We need 60 a year of the lower shell of a float for an uncrewed survey catamaran that works in sun, salt and 15 cm of water. Two floats carry 10.5 kg between them. The upper shell's skirt comes down outside this one's edge: at the seam plane it is 137.4 mm wide inside at its widest and 1,127.4 mm long, and it is bonded there with 0.2 mm of adhesive. Three bulkheads and two foot anchors are bonded across the inside, so it must be smooth there, and it should rub over gravel without leaking.

Each float must displace 5.3 litres while drawing well under 150 mm. I make the shell 104 mm deep below the seam, with a full, round-bottomed section, so the seam stays out of the water.

At 60 a year a vacuum-formed skin over a male tool is the sensible way to make something over a metre long, and ASA stands the sun. The wall is 1.4 mm. The bulkheads and anchors stiffen it, so it needs no ribs, and the inside, formed against the tool, is smooth for their bonds.

The edge lies in one plane and is trimmed in one pass. At the seam the shell is 137 mm wide, which leaves the 0.2 mm bond line inside the skirt. Stem and transom lean by 3° so that the skin comes off the tool. The keel rises toward both ends, and the beam is greatest ahead of the middle.

The model, in FreeCAD:

```python
"""Float hull."""

import math

import FreeCAD as App
import Part
from FreeCAD import Vector

SEAM_Z = 104
FLOAT_ROWS = [  # y, half beam, keel, crown
    (-488, 6, 94, 108), (-483, 15, 72, 110), (-470, 26, 50, 113), (-440, 42, 26, 116), (-390, 55, 10, 119),
    (-320, 65, 2, 120), (-200, 70, 0, 120), (-40, 70, 0, 120), (120, 66, 0, 120), (300, 54, 4, 120),
    (460, 38, 14, 117), (600, 22, 28, 114), (630, 17, 32, 112), (642, 9, 38, 110)]
HULL_SECTION = [(1, 0), (0.97, 0.25), (0.9, 0.5), (0.75, 0.74), (0.46, 0.93), (0, 1)]  # shares of half beam and depth
FLOAT_WALL, HULL_WALL, FLOAT_DRAFT = 1.3, 1.4, 3
FLOAT_BOND = 0.2
HULL_OUTSIDE, HULL_INSIDE = FLOAT_WALL + FLOAT_BOND, FLOAT_WALL + FLOAT_BOND + HULL_WALL


def faired(rows, count):
    """Rows at even steps, on curves that pass through the given ones and never overshoot them."""
    steps = [math.hypot(b[0] - a[0], 3 * max(abs(v - u) for u, v in zip(a[1:], b[1:]))) for a, b in zip(rows, rows[1:])]
    rates = [[(v - u) / h for u, v in zip(a, b)] for a, b, h in zip(rows, rows[1:], steps)]
    slopes = [rates[0], *([2 * p * q / (p + q) if p * q > 0 else 0 for p, q in zip(a, b)] for a, b in zip(rates, rates[1:])), rates[-1]]
    out = []
    for i in range(count):
        s, k = i * sum(steps) / (count - 1), 0
        while k < len(steps) - 1 and s > steps[k]:
            s, k = s - steps[k], k + 1
        t, h = s / steps[k], steps[k]
        out.append([(1 + 2 * t) * (1 - t) ** 2 * a + t * (1 - t) ** 2 * h * p + t * t * (3 - 2 * t) * b + t * t * (t - 1) * h * q
                    for a, b, p, q in zip(rows[k], rows[k + 1], slopes[k], slopes[k + 1])])
    return out


def float_rows(inset):
    """The faired rows of a surface so far inside the float's own."""
    rows, out = faired([(y, half, keel - HULL_OUTSIDE, crown) for y, half, keel, crown in FLOAT_ROWS], 40), []
    for k, (y, *sizes) in enumerate(rows):
        a, b = rows[max(k - 1, 0)], rows[min(k + 1, len(rows) - 1)]
        along = inset * ((k == 0) - (k == len(rows) - 1))
        slopes = [(q - p) / (b[0] - a[0]) for p, q in zip(a[1:], b[1:])]
        out.append((y + along, *(v + slope * along + way * inset * math.hypot(1, slope) for v, slope, way in zip(sizes, slopes, (-1, 1, -1)))))
    return [out[0], *(row for row in out[1:] if row[0] > out[0][0] + 0.5)]  # a deep surface starts aft of the stem's first rows


def spline(points, start, end):
    """A cubic spline through the points, one unit of parameter apart, with the given end derivatives."""
    last = len(points) - 1
    weights, rates = [0], [start]
    for i in range(1, last):
        weight = 1 / (4 - weights[-1])
        rates.append(((points[i + 1] - points[i - 1]) * 3 - rates[-1]) * weight)
        weights.append(weight)
    slopes = rates + [end]
    for i in range(last - 1, -1, -1):
        slopes[i] = rates[i] - slopes[i + 1] * weights[i]
    poles = [points[0], points[0] + start * (1 / 3)]
    for i in range(1, last):
        poles.append(points[i] * 2 - points[i + 1] + (slopes[i] * 2 + slopes[i + 1]) * (1 / 3))
    poles += [points[-1] - end * (1 / 3), points[-1]]
    curve = Part.BSplineCurve()
    curve.buildFromPolesMultsKnots(poles, [4] + [1] * (last - 1) + [4], [float(i) for i in range(last + 1)], False, 3)
    return curve


def float_body(inset=0, past=0):
    """The float below its seam, or a surface so far inside it, run on beyond the seam by past and 2 mm more."""
    bow, stern, over = FLOAT_ROWS[0][0], FLOAT_ROWS[-1][0], past + 2
    flare = over * math.tan(math.radians(FLOAT_DRAFT))
    sections = []
    for y, half, keel, crown in float_rows(inset):
        rake = math.radians(-FLOAT_DRAFT * (2 * y - bow - stern) / (stern - bow))  # the sections lean, so that stem and transom have draft
        up = Vector(0, -math.sin(rake), math.cos(rake))
        port = [Vector(half * u, y, SEAM_Z) + up * ((keel - SEAM_Z) * v) for u, v in HULL_SECTION]
        points = port + [Vector(-p.x, p.y, p.z) for p in port[-2::-1]]
        step = port[1] - port[0]
        curve = spline(points, Vector(step.x / 2, step.y, step.z), Vector(step.x / 2, -step.y, -step.z))
        top = Part.makePolygon([
            points[-1],
            Vector(-half - flare, y, SEAM_Z) + up * over,
            Vector(half + flare, y, SEAM_Z) + up * over,
            points[0]])
        sections.append(Part.Wire([curve.toShape()] + top.Edges))
    return Part.makeLoft(sections, True, False, False, 8)


above_seam = Part.makeBox(200, 1300, 20, Vector(-100, -600, SEAM_Z))
hull = float_body(HULL_OUTSIDE).cut(above_seam)
hull = hull.cut(float_body(HULL_INSIDE, 1))

result = hull
Part.show(result)
```
